We need a lid for the battery bay on the aircraft's spine. Measure aft from the front of the opening, across from the centreline, and up from the wing's chord plane.

The opening is 321 mm wide at 0 and tapers to 273 at 771.5, where the next cover starts. The lid must lie flush with the hull. The hull's sections are superellipses of exponent 2.35. Half width, half height and crown are 282, 484 and 184 at 0; 278, 466 and 184 at 530; 267, 442 and 162 at 771.

Two bows under its ends have M3 threads square to the surface: at 5 aft, 40 and 105 each side; at 767 aft, 80 and 112 each side.

Cruise air may pull outward with 430 N. The parachute's bridle must be able to throw the lid off from below. It lives outdoors and is opened for every battery change. Six a year.

The lid has to continue a surface that curves both ways, so it can't simply be rolled. I press it from a laser-cut blank of 0.8 mm 5052, which forms well and stands weather under paint. It weighs about half a kilogram, so the bridle has little to throw.

After pressing, the edge is trimmed to leave 0.8 mm at each long side for sealing, and 0.2 mm at the front. There are no ribs or turned edges, which could catch the bridle.

Eight plain 3.4 mm holes match the threads in the bows. The air load is 430 / 8 = 54 N a screw, so M3 nylon screws are enough: each breaks at about 5 mm² x 60 MPa = 300 N. Steel ones must not be fitted: each breaks only at about 4 kN, so the bridle would have to tear the sheet off over their 5.7 mm heads, at up to 5.7 x π x 0.8 mm² x 140 MPa = 2 kN a screw. The long sides have no screws and rely on the sheet's curvature. Whether they stay quiet at cruise speed is to be tested.

CAD program (CadQuery, mm):

```python
"""Service hatch: the lid over battery and power box, on the spine, whose nylon screws the bridle breaks.

x points to the right, y forward from the aircraft's nose, and z up from the wing's chord plane. The front of the opening is at y = -1770."""

import math
import cadquery as cq

BOND = 0.1
BUTT = 0.2  # each of two skins stops this short of their joint
HULL = [(60, 60, -377, -499), (200, 106, -304, -560), (450, 166, -184, -636), (770, 217, -52, -704), (1230, 260, 96, -764), (1770, 282, 184, -784),
        (2300, 278, 184, -748), (2900, 242, 112, -672), (3550, 172, 6, -556), (4330, 90, -62, -396), (4700, 58, -72, -318), (5060, 26, -76, -246)]
HULL_FULLNESS = 2.35  # 2 is an ellipse
HULL_SKIN = 0.8
CANOPY_END = 1770
HATCH_END = 3210
BOW_T = 6
HATCH_SCREWS = {"front": (-105, -40, 40, 105), "rear": (-112, -80, 80, 112)}
HATCH_HALF_FRONT, HATCH_HALF_REAR = 160, 115
FRAMES = {"seat": (CANOPY_END - 2, 4), "parachute": (2540, 3)}
HATCH_JOINT = FRAMES["parachute"][0] + FRAMES["parachute"][1] / 2
CLEARANCE = {3: 3.4}


def steps(a, b, count):
    return [a + (b - a) * k / count for k in range(count + 1)]


def limit(holds, inside, outside):
    """Where a condition stops holding, between two values."""
    for _ in range(24):
        middle = (inside + outside) / 2
        inside, outside = (middle, outside) if holds(middle) else (inside, middle)
    return outside


def fair(rows, at):
    """The row at `at`, on smooth curves through the rows."""
    xs = [r[0] for r in rows]
    rates = [[(v - u) / (b[0] - a[0]) for u, v in zip(a, b)] for a, b in zip(rows, rows[1:])]
    inner = [[(p * (c - b) + q * (b - a)) / (c - a) for p, q in zip(rates[i], rates[i + 1])] for i, (a, b, c) in enumerate(zip(xs, xs[1:], xs[2:]))]
    first, last = ([(3 * r - s) / 2 for r, s in zip(rates[i], inner[i])] for i in (0, -1))
    slopes = [first, *inner, last]
    k = min(max(sum(x <= at for x in xs) - 1, 0), len(rows) - 2)
    h = xs[k + 1] - xs[k]
    t = (at - xs[k]) / h
    return [(1 + 2 * t) * (1 - t) ** 2 * a + t * (1 - t) ** 2 * h * p + t * t * (3 - 2 * t) * b + t * t * (t - 1) * h * q
            for a, b, p, q in zip(rows[k], rows[k + 1], slopes[k], slopes[k + 1])]


def hull_point(s, v):
    """The fuselage at station s; v runs from the keel (-1) over the right side to the spine (0) and down the left side (1)."""
    _, half, top, bottom = fair(HULL, s)
    across, up = -math.sin(math.pi * v), math.cos(math.pi * v)
    r = (abs(across) ** HULL_FULLNESS + abs(up) ** HULL_FULLNESS) ** (-1 / HULL_FULLNESS)
    return cq.Vector(half * r * across, -s, (top + bottom) / 2 + (top - bottom) / 2 * r * up)


def under(s, v, depth):
    """The point of section s that lies `depth` under the hull's surface."""
    along, around = hull_point(s + 0.5, v) - hull_point(s - 0.5, v), hull_point(s, v + 1e-4) - hull_point(s, v - 1e-4)
    inward, normal = cq.Vector(0, -1, 0).cross(around).normalized(), along.cross(around).normalized()
    return hull_point(s, v) + inward * (depth / abs(inward.dot(normal)))


def curve(s, v0, v1, depth=0.0, count=32):
    return cq.Edge.makeSpline([under(s, v, depth) for v in steps(v0, v1, count)], parameters=list(range(count + 1)))


def closed(*edges):
    """A wire of the edges, each joined to the next by a straight line."""
    return cq.Wire.assembleEdges([e for a, b in zip(edges, edges[1:] + edges[:1]) for e in (a, cq.Edge.makeLine(a.endPoint(), b.startPoint()))])


def skin(sections, v0, v1, wall):
    """A sheet of even wall under the hull's surface."""
    return cq.Solid.makeLoft([closed(curve(s, v0, v1), curve(s, v1, v0, wall)) for s in sections])


BOWS = {"front": sum(FRAMES["seat"]) + BOND, "rear": FRAMES["parachute"][0] - BOND - BOW_T}


def on_hull(s, v):
    """A plane on the hull's surface, its z pointing out."""
    around, along = hull_point(s, v + 1e-4) - hull_point(s, v - 1e-4), hull_point(s + 1, v) - hull_point(s - 1, v)
    return cq.Plane(origin=hull_point(s, v), normal=around.cross(along))


def hatch_outline():
    return [(k * half, -s) for k, half, s in ((1, HATCH_HALF_FRONT, CANOPY_END - 5), (-1, HATCH_HALF_FRONT, CANOPY_END - 5),
                                              (-1, HATCH_HALF_REAR, HATCH_END + 5), (1, HATCH_HALF_REAR, HATCH_END + 5))]


def hatch_screws(bow):
    """Planes on the service hatch over a bow, their z pointing out."""
    s = BOWS[bow] + BOW_T / 2
    return [on_hull(s, math.copysign(limit(lambda v: hull_point(s, -v).x < abs(x), 0, 0.5), -x)) for x in HATCH_SCREWS[bow]]


start, end = CANOPY_END, HATCH_JOINT
outline = cq.Workplane("XY", origin=(0, 0, -100)).polyline(hatch_outline()).close().extrude(400)
hatch = cq.Workplane(obj=skin(steps(start + BUTT, end - BUTT, 24), -0.25, 0.25, HULL_SKIN)).intersect(outline)
for bow in BOWS:
    for plane in hatch_screws(bow):
        hatch = hatch.cut(cq.Workplane(plane).circle(CLEARANCE[3] / 2).extrude(5, both=True))

result = hatch
```
